A jack's wire cap is driven home by two hinged metal covers; this one also latches the pair and holds the cable's braid. Sizes in mm, shut, from the jack's middle plane, the plug face and mid-height.

- Turns in body seats 2.0 across, 0.7 deep, 6.75 to its side, 14.1 behind, in faces 9.5 above and below.
- Pushes, with up to 80 N, on a cap shoulder whose edge is 7.3 to its side and whose top seats at 31.0, starting 3.7 higher.
- Latches on the other cover's two catches: hook faces 6.75 beyond the middle, at 29.7, 1.1 wide, standing from 11.4 to 11.85 from mid-height. Hook 0.2 to 0.4 deep, 20 times.
- Clears the other cover's cradle, within 5.95 of mid-height beyond the middle, and its horns, below 30.2.
- Overlaps the other cover's lip, which stands 0.8 across the middle to its side, 0.65 thick, with inner faces 11.05 from mid-height in the wide part and 10.05 in the narrow, and ends at 29.5.
- Is earthed by a spring finger of the jack, which presses on the inside of its back at mid-height, near 20.4, and is bent by 0.5.
- Takes a cable of 5 to 8 on the jack's axis, braid folded back, bound by a tie up to 4.8 wide.
- Must stay within 8.7 of the middle plane and 43 of the face.

Zinc die casting, nickel plated, gives a stiff lever that also conducts. Two prongs reach 7.7 past the middle, either side of the other cover's cradle, and press on the cap's shoulder.

The latch is a slotted loop above and below. Each loop's inner face lies 11.55 from mid-height, so it hooks 0.3 deep. Zinc yields near 0.3 % strain. A loop bending alone over 6.75, 1.05 thick, would reach 1.5 x 1.05 x 0.3 / 6.75² = 1.0 %. Slits 6 long in the end wall therefore let the side walls spring with the loops. If a wall bent over that whole length, the strain would fall to about a third, which is still near yield. But the wall is also held along its front edge, where the cover widens at 25.1, so the strain lies between the two, past yield. The loops will take some lasting set, and a test must show that they still hook 0.2 deep after 20 closings.

The loops' slots run out past their roots, toward the cover's back, so blades of the die can form them. The slots' inner sides start 11.4 from mid-height, which clears the side wall by 0.03. At 11.3 each slot would also cut 0.07 into that wall and stop short of the back, an undercut that traps its blade. Behind the end wall stands a curved saddle of inner radius 4.7. Its flange leaves 4.9 for the cable tie.

The part in FreeCAD (millimetres):

```python
"""Loop wing."""

from math import radians, sin, tan
import FreeCAD as App
import Part
from FreeCAD import Vector

DRAFT, CORE_DRAFT = 0.6, 1.5  # deep walls lean so that they leave their dies
SLOPE, CORE_SLOPE = tan(radians(DRAFT)), tan(radians(CORE_DRAFT))
PIVOT_X = 6.75
PIVOT_Z = 14.1
LEDGE_Z = 20.3
WING_X, BACK_T, SIDE_T = 8.5, 1, 1.35
WIDE_Y, NARROW_Y, RETURN_Y = 12.4, 11.4, 10.4
WING_Z, BACK_Z, WIDE_Z, WING_TOP = 16.7, 19.5, 25.1, 33.2
EAR_Y, EAR_T, EAR_R = 9.6, 1.5, 1.75
STUB_D, STUB_L = 1.9, 0.75
LIP_T = 0.65
LIP_H = 0.8
LIP_PLAY = 0.05
CRADLE_R = 6.2
CRADLE_X = 3.2
CATCH_Z = 29.7
CATCH_PLAY = 0.15
PRONG_X, PRONG_Y, PRONG_W, END_T = 7.7, 9.3, 3.1, 1
LOOP_X, LOOP_ROOT, LOOP_CROWN, LOOP_Y, LOOP_T, LOOP_END_T = 7.9, 2.2, 0.5, 11.5, 1.05, 0.6
LOOP_Z = 26
LOOP_W = 6.9
LOOP_SLOT = 1.8
SLIT_L = 6
SADDLE_R, SADDLE_T, SADDLE_X, SADDLE_TOP, FLANGE_R, FLANGE_T = 4.7, 1, 4, 38.9, 7.2, 0.8
CAM_TOP = 10.7
PRONG_Z = LEDGE_Z + CAM_TOP


def closed_wire(corners):
    """A flat closed wire through corners (x, y, z), or (x, y, z, radius) for a rounded one."""
    points = [Vector(*corner[:3]) for corner in corners]
    stops = []
    for i, corner in enumerate(corners):
        point, r = points[i], corner[3] if len(corner) > 3 else 0
        if r == 0:
            stops.append([point])
            continue
        a = (points[i - 1] - point).normalize()
        b = (points[(i + 1) % len(points)] - point).normalize()
        half = a.getAngle(b) / 2
        middle = point + (a + b).normalize() * (r / sin(half) - r)
        stops.append([point + a * (r / tan(half)), middle, point + b * (r / tan(half))])
    edges = []
    for i, stop in enumerate(stops):
        edges.append(Part.LineSegment(stops[i - 1][-1], stop[0]).toShape())
        if len(stop) == 3:
            edges.append(Part.Arc(*stop).toShape())
    return Part.Wire(edges)


def prism(corners, direction):
    """A block with the given corners, extruded along direction."""
    return Part.Face(closed_wire(corners)).extrude(direction)


def both_sides(half):
    """A shape together with its mirror image across the XZ plane."""
    return half.fuse(half.mirror(Vector(0, 0, 0), Vector(0, 1, 0)))


def round_back(block, x, r):
    """Rounds the edges of a block's back face, which lies at x."""
    return block.makeFillet(r, [e for e in block.Edges if e.CenterOfMass.x < x + 0.01])


def mirrored(half):
    """A whole outline from its right half."""
    return [*half, *[(-x, *rest) for x, *rest in reversed(half)]]


def rounded_rect(half, z0, z1, r):
    """The outline of a rounded rectangle, in y and z."""
    return closed_wire([(0, half, z0, r), (0, half, z1, r), (0, -half, z1, r), (0, -half, z0, r)])


def drafted(outline, x, length, draft):
    """A block that starts from an outline in y and z at x, and narrows along its length."""
    end = outline.makeOffset2D(-abs(length) * tan(radians(draft)), join=2).Wires[0]
    block = Part.makeLoft([outline, end.translated(Vector(length, 0, 0))], True)
    return block.translated(Vector(x, 0, 0))


def wing_inside(top, grown=0):
    """The outline of a wing's hollow at the rim, in y and z; grown moves it into the wall."""
    wide, narrow, low = WIDE_Y - SIDE_T + grown, NARROW_Y - SIDE_T + grown, WING_Z + BACK_T - grown
    knee = WIDE_Z - SIDE_T + grown
    r = 0.55
    inside = mirrored(
        [(RETURN_Y, WING_Z - 1), (RETURN_Y, low), (wide, low, r), (wide, knee, r), (narrow, knee + 0.6, r), (narrow, top, r)]
    )
    return closed_wire([(0, *corner) for corner in inside])


def wing_hollow(roof):
    """The room for housing and cap; at the back wall its roof touches the cap."""
    depth = WING_X - BACK_T
    return round_back(drafted(wing_inside(roof + depth * CORE_SLOPE), 0, -depth, CORE_DRAFT), -depth, 0.3)


def wing_shell(roof, crown):
    """What both wings share. The narrow part is widest at x = -crown."""
    blocks = []
    for x, half, z0, z1, r in ((PIVOT_X, WIDE_Y, WING_Z, WIDE_Z, 1), (crown, NARROW_Y, BACK_Z + 1, WING_TOP, 0.6)):
        outline = rounded_rect(half, z0, z1, r)
        back = round_back(drafted(outline, -x, x - WING_X, DRAFT), -WING_X, 0.4)
        blocks.append(drafted(outline, -x, x, DRAFT).fuse(back))
    shell = blocks[0].fuse(blocks[1]).removeSplitter()
    shell = shell.cut(wing_hollow(roof))
    height = 2 * (BACK_Z - WING_Z)
    shell = shell.cut(
        Part.makeBox(3 * BACK_T, 2 * EAR_Y, height, Vector(-WING_X - 1.5 * BACK_T, -EAR_Y, WING_Z - height / 2))
    )
    # Ears, with the stubs on which the wing turns
    pivot = Vector(-PIVOT_X, EAR_Y, PIVOT_Z)
    ear_top = WING_Z + BACK_T - PIVOT_Z
    left, right = pivot + Vector(-EAR_R, 0, 0), pivot + Vector(EAR_R, 0, 0)
    rise = Vector(0, 0, ear_top)
    sides = Part.makePolygon([right, right + rise, left + rise, left])
    bottom = Part.Arc(left, pivot + Vector(0, 0, -EAR_R), right).toShape()
    ear = Part.Face(Part.Wire([sides, bottom])).extrude(Vector(0, EAR_T, 0))
    stub = Part.makeCylinder(STUB_D / 2, STUB_L, pivot, Vector(0, -1, 0))
    stub = stub.makeChamfer(0.15, [e for e in stub.Edges if e.CenterOfMass.y < EAR_Y - STUB_L + 0.01])
    return shell.fuse(both_sides(ear.fuse(stub))).removeSplitter()


def loop_slots():
    """Slots for the catches. They stay outside the side walls, so that their blades draw toward the back"""
    length = LOOP_ROOT + 1 + PIVOT_X + CATCH_PLAY
    start, lean, half = -LOOP_ROOT - 1, length * SLOPE, LOOP_SLOT / 2
    end, y0, y1 = start + length, NARROW_Y, NARROW_Y + 2.2
    height = prism(
        [
            (start, y0 - 1, CATCH_Z - half - lean),
            (end, y0 - 1, CATCH_Z - half),
            (end, y0 - 1, CATCH_Z + half),
            (start, y0 - 1, CATCH_Z + half + lean),
        ],
        Vector(0, y1 - y0 + 2, 0),
    )
    width = prism(
        [(start, y0, LOOP_Z), (end, y0 + lean, LOOP_Z), (end, y1 - lean, LOOP_Z), (start, y1, LOOP_Z)],
        Vector(0, 0, LOOP_W),
    )
    return both_sides(height.common(width))


def loop_reliefs():
    """A slit in the end wall lets each side wall spring with its loop, and a round lets the loop run into that wall"""
    wall, back, z = NARROW_Y - SIDE_T, -LIP_H - 0.1, LOOP_Z - 0.5
    relief = prism(
        [
            (0, PRONG_Y, z),
            (0, LOOP_Y - 0.04, z),
            (back, LOOP_Y - 0.05, z, 0.7),
            (back, wall + 0.1, z),
            (-SLIT_L, wall + 0.04, z, 0.3),
            (-SLIT_L, PRONG_Y + 0.06, z, 0.3),
        ],
        Vector(0, 0, WING_TOP - WIDE_Z),
    )
    return both_sides(relief)


under, gap, outer = PRONG_Z + (WING_X - BACK_T) * CORE_SLOPE, PRONG_Y - PRONG_W, LOOP_Y + LOOP_T
wing = wing_shell(PRONG_Z, LOOP_CROWN)

# Rebate for the other wing's lip
rebate = Part.Face(wing_inside(under, LIP_T + LIP_PLAY))
wing = wing.cut(rebate.extrude(Vector(-LIP_H - LIP_PLAY, 0, 0)))
rim = WIDE_Y - SIDE_T + LIP_T + LIP_PLAY
wing = wing.cut(Part.makeBox(LIP_H + LIP_PLAY, 2 * rim, BACK_Z, Vector(-LIP_H - LIP_PLAY, -rim, 0)))

# Two prongs that press on the cap's shoulder, with room for its collar and the cable between them
prong = prism(
    [
        (0, -PRONG_Y, under),
        (PRONG_X, -PRONG_Y, under + 0.1, 0.6),
        (PRONG_X, -PRONG_Y, WING_TOP - 0.1, 0.6),
        (0, -PRONG_Y, WING_TOP - LOOP_CROWN * SLOPE),
    ],
    Vector(0, 2 * PRONG_Y, 0),
)
prong_end = WING_TOP - END_T + 0.05
wing = wing.fuse(prong).removeSplitter().cut(
    drafted(rounded_rect(gap, prong_end - 3, prong_end, 0.45), PRONG_X, -PRONG_X - CRADLE_R, DRAFT)
)
up = Vector(0, 0, WING_TOP)
middle = prism(
    [
        (-1.2, 0, PRONG_Z),
        (-1.2, SADDLE_R - 0.2, PRONG_Z),
        (CRADLE_X + 0.4, gap - 0.1, PRONG_Z),
        (PRONG_X, gap + 0.3, PRONG_Z),
        (PRONG_X, 0, PRONG_Z),
    ],
    up,
)
flank = prism([(0, PRONG_Y, PRONG_Z), (PRONG_X, PRONG_Y - 0.15, PRONG_Z), (PRONG_X, PRONG_Y, PRONG_Z)], up)
room = both_sides(middle).fuse(Part.makeCylinder(SADDLE_R, WING_TOP, Vector(0, 0, PRONG_Z))).removeSplitter()
wing = wing.cut(room).cut(both_sides(flank)).removeSplitter()

# Saddle for the braid and its cable tie
high = SADDLE_TOP - WING_TOP + 0.5
foot = Vector(0, 0, WING_TOP - 0.5)
saddle = (
    Part.makeCylinder(SADDLE_R + SADDLE_T, high - FLANGE_T, foot)
    .fuse(Part.makeCylinder(FLANGE_R, FLANGE_T, Vector(0, 0, SADDLE_TOP - FLANGE_T)))
    .cut(Part.makeCylinder(SADDLE_R, high, foot))
    .common(Part.makeBox(FLANGE_R, 4 * FLANGE_R, 2 * SADDLE_TOP, Vector(-SADDLE_X - FLANGE_R, -2 * FLANGE_R, 0)))
    .removeSplitter()
)
wing = wing.fuse(saddle).removeSplitter()

# Latch loops, which thin toward the lead-in at their tips
side = prism(
    [
        (-LOOP_ROOT, -outer, 0.1),
        (-LOOP_CROWN, -outer, 0),
        (LOOP_X, -outer, 0.15, 0.9),
        (LOOP_X, -outer, LOOP_W - 0.15, 0.9),
        (-LOOP_CROWN, -outer, LOOP_W),
        (-LOOP_ROOT, -outer, LOOP_W - 0.1),
    ],
    Vector(0, 2 * outer, 0),
)
loop = prism(
    [
        (-LOOP_ROOT, NARROW_Y - 0.2, 0),
        (0, NARROW_Y - 0.2, 0),
        (0, LOOP_Y - 0.04, 0),
        (LOOP_X - 0.4, LOOP_Y + 0.05, 0),
        (LOOP_X, LOOP_Y + 0.2, 0),
        (LOOP_X, LOOP_Y + 0.05 + LOOP_END_T, 0),
        (-LOOP_CROWN, outer, 0),
    ],
    Vector(0, 0, LOOP_W),
)
loops = both_sides(loop).common(side).translated(Vector(0, 0, LOOP_Z))
wing = wing.fuse(loops).cut(loop_slots()).cut(loop_reliefs()).removeSplitter()

result = wing
Part.show(result)
```
